- Protects a toy's self-locking gears when a child pushes the toy along: it drives the wheel, but lets go before the gears suffer.
- Datum: the notched face of the wheel hub, outward positive.
- Hub: nylon, loose on the axle. Twelve notches at radius 3.1 mm, 0.3 mm deep, 1.5 mm long radially, with 35 degree flanks. They lie in a recess 8.2 mm across and 1.3 mm deep.
- Axle: steel, 1.5 mm, knurled at its end, which stands 2.1 mm out.
- Chassis: from 1.7 mm outward only a slot 3.6 mm wide is free, and it is closed at 3.6 mm.
- Must pass the stalled motor's 2.1 N·mm. Must slip by 8 N·mm, pushed forward or back; hub friction takes 2.3 of that.
- The hub must not come off the axle.
- 400,000 a year, without adjustment.

The slip torque must fall between 2.1 and 5.7 N·mm without adjustment, so it has to come from the moulded shape alone. Acetal is a good spring plastic, and one injection moulding can be cap, springs and teeth.

Two curved arms, 1.2 mm wide and 0.8 mm thick, sweep 120 degrees at radius 3.1 mm from a bar across the middle. This fits 5.7 mm of spring per arm into the hub's recess. Each arm ends in a tooth with 35 degree flanks on both sides, so it can slip in both directions. The teeth reach 0.04 mm deeper than the notches, which keeps them seated. The estimate is 5.5 N·mm, near the upper limit and still to be tested.

The cap is bored 1.44 mm for the knurl and is pressed on until the axle meets its floor, 2.0 mm deep. That sets a 0.1 mm gap to the hub and keeps the hub on. The cap ends at 3.4 mm, so the end of the chassis slot, 0.2 mm away, stops the axle from wandering.

CAD program (FreeCAD, mm):

```python
"""Clutch. A cap that is pressed on until the axle meets its floor, and two curved spring arms, each with a tooth for the hub's notches.

z points outward; z = 0 is the side of the arms that faces the hub, 0.1 mm outward from the hub's notched face."""

import FreeCAD as App
import Part
from FreeCAD import Vector
from math import cos, radians, sin, tan

LEAST_DRAFT = 0.6
LEAD_IN = 0.3
NOTCH_DEPTH = 0.3
NOTCH_RAMP = 35
CLUTCH_R, CLUTCH_ARM_W, CLUTCH_ARM_T, CLUTCH_SWEEP, CLUTCH_GAP, CLUTCH_PRELOAD = 3.1, 1.2, 0.8, 120, 0.1, 0.04
CLUTCH_BOSS_D, CLUTCH_SEAT, CLUTCH_CAP = 3.0, 2.0, 1.3
WHEEL_END_D = 1.5
TIGHT = 0.06
GATE_PIT_D = 1.2
GATE_PIT_H = 0.5

Z = Vector(0, 0, 1)


def post(x, y, z0, z1, d, draft=0.0):
    """A round boss or core pin along z: d at z0, growing by its draft toward z1."""
    base, axis, length = Vector(x, y, z0), Vector(0, 0, z1 - z0), abs(z1 - z0)
    if not draft:
        return Part.makeCylinder(d / 2, length, base, axis)
    return Part.makeCone(d / 2, d / 2 + length * tan(radians(draft)), length, base, axis)


def gate_pit(x, face):
    """The pit for a pin gate, sunk below the running face at z = face."""
    return post(x, 0, face - GATE_PIT_H, face, GATE_PIT_D, 5)


def detent(tip, top, length):
    """A radial wedge on +x, at the radius of the clutch's arms; it points down to tip."""
    half = 0.05 + (top - tip) / tan(radians(NOTCH_RAMP))
    x = CLUTCH_R - length / 2
    profile = Part.makePolygon([
        Vector(x, -0.05, tip), Vector(x, 0.05, tip),
        Vector(x, half, top), Vector(x, -half, top), Vector(x, -0.05, tip)])
    return Part.Face(profile).extrude(Vector(length, 0, 0))


def polar(r, angle):
    """The point at radius r and angle in degrees."""
    return Vector(r * cos(radians(angle)), r * sin(radians(angle)), 0)


def spring_arm(start, end):
    """A curved arm from start to end, in degrees, with round ends centred there."""
    w = CLUTCH_ARM_W / 2
    inner, outer, middle = CLUTCH_R - w, CLUTCH_R + w, (start + end) / 2
    end_tip = polar(CLUTCH_R, end) + polar(w, end + 90)
    start_tip = polar(CLUTCH_R, start) + polar(w, start - 90)
    profile = Part.Wire([
        Part.Arc(polar(outer, start), polar(outer, middle), polar(outer, end)).toShape(),
        Part.Arc(polar(outer, end), end_tip, polar(inner, end)).toShape(),
        Part.Arc(polar(inner, end), polar(inner, middle), polar(inner, start)).toShape(),
        Part.Arc(polar(inner, start), start_tip, polar(outer, start)).toShape()])
    return Part.Face(profile).extrude(Z * CLUTCH_ARM_T)


def bridge(separation, width, rotation):
    """A straight bar through the centre, with round ends whose centres are separation apart."""
    c, r = separation / 2, width / 2
    profile = Part.Wire([
        Part.LineSegment(Vector(-c, -r, 0), Vector(c, -r, 0)).toShape(),
        Part.Arc(Vector(c, -r, 0), Vector(c + r, 0, 0), Vector(c, r, 0)).toShape(),
        Part.LineSegment(Vector(c, r, 0), Vector(-c, r, 0)).toShape(),
        Part.Arc(Vector(-c, r, 0), Vector(-c - r, 0, 0), Vector(-c, -r, 0)).toShape()])
    bar = Part.Face(profile).extrude(Z * CLUTCH_ARM_T)
    return bar.rotated(Vector(0, 0, 0), Z, rotation)


tooth = detent(-CLUTCH_GAP - NOTCH_DEPTH - CLUTCH_PRELOAD, 0, CLUTCH_ARM_W - 0.2)

top = CLUTCH_SEAT + CLUTCH_CAP
boss = post(0, 0, top, 0, CLUTCH_BOSS_D, LEAST_DRAFT)
rim = [e for e in boss.Edges if abs(e.BoundBox.ZMin - top) < 1e-4 and abs(e.BoundBox.ZMax - top) < 1e-4]
boss = boss.makeChamfer(2 * LEAD_IN, rim)

parts = [bridge(2 * CLUTCH_R - 0.5, CLUTCH_ARM_W + 0.4, CLUTCH_SWEEP)]
for start in (0, 180):
    parts.append(spring_arm(start - 12, start + CLUTCH_SWEEP))
    parts.append(tooth.rotated(Vector(0, 0, 0), Z, start))
clutch = boss.multiFuse(parts).removeSplitter()

clutch = clutch.cut(gate_pit(0, top))
clutch = clutch.cut(post(0, 0, 0, CLUTCH_SEAT, WHEEL_END_D - TIGHT))
clutch = clutch.cut(post(0, 0, 0.2, 0, WHEEL_END_D - TIGHT, 45))

result = clutch.removeSplitter()
Part.show(result)
```
